A centrifuge rotor carries four swinging buckets at 4,600 rpm. Sizes are in mm, heights from the pivots' plane.

- Pivot lines lie 130 from the axis, 90° apart. Each bucket hangs by two open slots of radius 16.1. They begin 54.2 from its middle and end at 72.5.
- Each slot pulls outward with 38 kN. Two opposite buckets may run alone.
- Swung level, a bottle's cap, 62 wide, ends 49 from the axis.
- The bowl's radius is 240.
- Shaft: 1-in-3 cone, 30 across at −48 and 19 at −15, then M16; cross pin 6 × 44 at −54.
- The clamping nut's flange, 41.5 × 5, sits at +10 on a 31.5 disc spring. Undone, it must lift the rotor off.
- A speed sensor, 8 across, at radius 30.5, ends at −49 and reads magnets 6 × 3.
- Users autoclave it at 121 °C.
- 1,500 a year.

With only two buckets on, 38 kN bends each arm to one side. The arm's neck, between two bays, is 20.8 mm wide and 44 mm thick: 38,000 × 21.6 / 3,170 = 260 MPa, plus 30 in tension. The arm's own pull adds nearly 60 by estimate. I choose 17-4PH stainless steel aged to H1025, which yields at 1,000 MPa and stands the autoclave.

Yoke, hub and eight trunnions are one forging, turned and milled, with the cone ground. No joint carries the load. The trunnions are 32 mm thick. An 11 mm root radius fills the space between lug and arm. Where it begins, bending gives 38,000 × 6.5 / 3,217 = 77 MPa.

The hub's cone centres the rotor, and a 6.2 mm slot takes the cross pin. Ramps of 30° lead the pin in. The nut sits in a 42 mm recess with a circlip groove above its flange, so that undoing it pushes the rotor up. Six magnet pockets face the sensor.

The model, in CadQuery:

```python
"""Rotor."""

from math import cos, radians, sin, tan
import cadquery as cq

PIVOT_R = 130
ROTOR_T = 44
FORK = 83.5
FORK_OUT = 102
FORK_TIP = 150
FORK_SIDE = [(40, 22, 20), (98, FORK, 11), (FORK_TIP, FORK), (FORK_TIP, FORK_OUT, 8)]
CLAMP_R, CLAMP_HOLE = 156, 7  # the rotor is screwed down for milling
TRUNNION_D, TRUNNION_END, TRUNNION_ROOT, TRUNNION_TIP = 32, 54.5, 11, 5  # each carries 38 kN at full speed, and is greased
HUB_R, HUB_FOOT, FLANGE_R, FLANGE_Z, MAGNET_R, MAGNET_POCKET = 24, -68, 36, -46, 30.5, (6.1, 3)
CONE = [(15, -48), (9.5, -15)]
SHAFT_D = 16
MARK = (1.5, 0.5)
DRIVER_SLOT, RAMP_H, RAMP_ANGLE = (6.2, 18), 11, 30  # until the ramps have led the driver in, the nut cannot reach its thread
NUT_FLANGE = 5
NUT_Z = 10
NUT_BORE, CLIP_GROOVE, CLIP_Z = 42, (44.5, 1.85), NUT_Z + NUT_FLANGE + 1  # DIN 472; undone, the nut lifts the rotor off its cone by the circlip
DISC_Z = NUT_Z - 1.7  # the disc spring is 2.15 high when free, and presses with 1.4 kN
SIDES = (-1, 1)


def outline(corners):
    """A polygon whose corners are (u, v) or (u, v, radius)."""
    points = [c[:2] for c in corners]
    shape = cq.Sketch().polygon(points + points[:1])
    for u, v, radius in (c for c in corners if len(c) == 3):
        shape = shape.reset().vertices(cq.selectors.NearestToPointSelector((u, v, 0))).fillet(radius)
    return shape.reset()


def mirrored(corners):
    """The right half of a polygon, and then its left half."""
    return corners + [(-u, *rest) for u, *rest in reversed(corners)]


def turned(corners, angle):
    c, s = cos(radians(angle)), sin(radians(angle))
    return [(u * c - v * s, u * s + v * c, *rest) for u, v, *rest in corners]


def revolved(corners):
    """The solid of a section (r, z) about z."""
    return cq.Workplane("XZ").placeSketch(outline(corners)).revolve()


HUB_OUTSIDE = [(HUB_R, HUB_FOOT), (HUB_R, FLANGE_Z, 1), (FLANGE_R, FLANGE_Z), (FLANGE_R, -ROTOR_T / 2, 3), (FLANGE_R + 3.5, -ROTOR_T / 2)]
HUB_INSIDE = [(CONE[0][0] + (CONE[0][1] - HUB_FOOT) / 6, HUB_FOOT), (CONE[1][0] - 0.5, CONE[1][1] + 3), (SHAFT_D / 2 + 0.5, CONE[1][1] + 3)]
RAMP = [(DRIVER_SLOT[0] / 2 + out, HUB_FOOT + z) for out, z in ((RAMP_H / tan(radians(RAMP_ANGLE)), 0), (0, RAMP_H), (0, DRIVER_SLOT[1]))]
NUT_RECESS = [(NUT_BORE / 2, ROTOR_T / 2), (NUT_BORE / 2, NUT_Z - 0.5), (16, NUT_Z - 0.5), (16, DISC_Z), (SHAFT_D / 2 + 0.5, DISC_Z)]


def rotor_plan(side):
    """The four bays, from one side of one."""
    bay = [(x, -y, *rest) for x, y, *rest in reversed(side)] + side
    return [corner for k in range(4) for corner in turned(bay, 90 * k)]


r, length = TRUNNION_D / 2, FORK - TRUNNION_END
skirt = r + TRUNNION_ROOT + 0.2
trunnion = revolved([(0, -1), (skirt, -1), (skirt, 0), (r, 0, TRUNNION_ROOT), (r, length, TRUNNION_TIP), (0, length)])

rotor = cq.Workplane("XY").placeSketch(outline(rotor_plan(FORK_SIDE))).extrude(ROTOR_T / 2, both=True)
for side in SIDES:
    placed = trunnion.rotate((0, 0, 0), (1, 0, 0), 90 * side).translate((PIVOT_R, side * FORK, 0))
    for k in range(4):
        rotor = rotor.union(placed.rotate((0, 0, 0), (0, 0, 1), 90 * k))
rotor = rotor.intersect(cq.Workplane("XY").box(2 * FORK_TIP, 2 * FORK_TIP, ROTOR_T))

clamp_holes = cq.Workplane("XY").polarArray(CLAMP_R, 45, 360, 4).circle(CLAMP_HOLE / 2).extrude(ROTOR_T, both=True)
rotor = rotor.cut(clamp_holes)

rotor = rotor.union(revolved([(0, HUB_FOOT), *HUB_OUTSIDE, (0, 0)]))
rotor = rotor.cut(revolved([(0, HUB_FOOT), *HUB_INSIDE, *NUT_RECESS[::-1], (0, ROTOR_T / 2)]))
rotor = rotor.cut(cq.Workplane("XY", origin=(0, 0, CLIP_Z)).circle(CLIP_GROOVE[0] / 2).extrude(CLIP_GROOVE[1]))

driver_slot = cq.Workplane("YZ").polyline(mirrored(RAMP)).close().extrude(PIVOT_R / 2, both=True)
mark = (
    cq.Workplane("YZ")
    .center(0, ROTOR_T / 2)
    .rect(MARK[0], 2 * MARK[1])  # shows how the driver's slot lies
    .extrude(PIVOT_R / 2, both=True)
)
rotor = rotor.cut(driver_slot).cut(mark)

magnets = (
    cq.Workplane("XY", origin=(0, 0, FLANGE_Z))
    .polarArray(MAGNET_R, 30, 360, 6)
    .circle(MAGNET_POCKET[0] / 2)
    .extrude(MAGNET_POCKET[1])
)
rotor = rotor.cut(magnets)  # six magnets give the speed

result = rotor
```
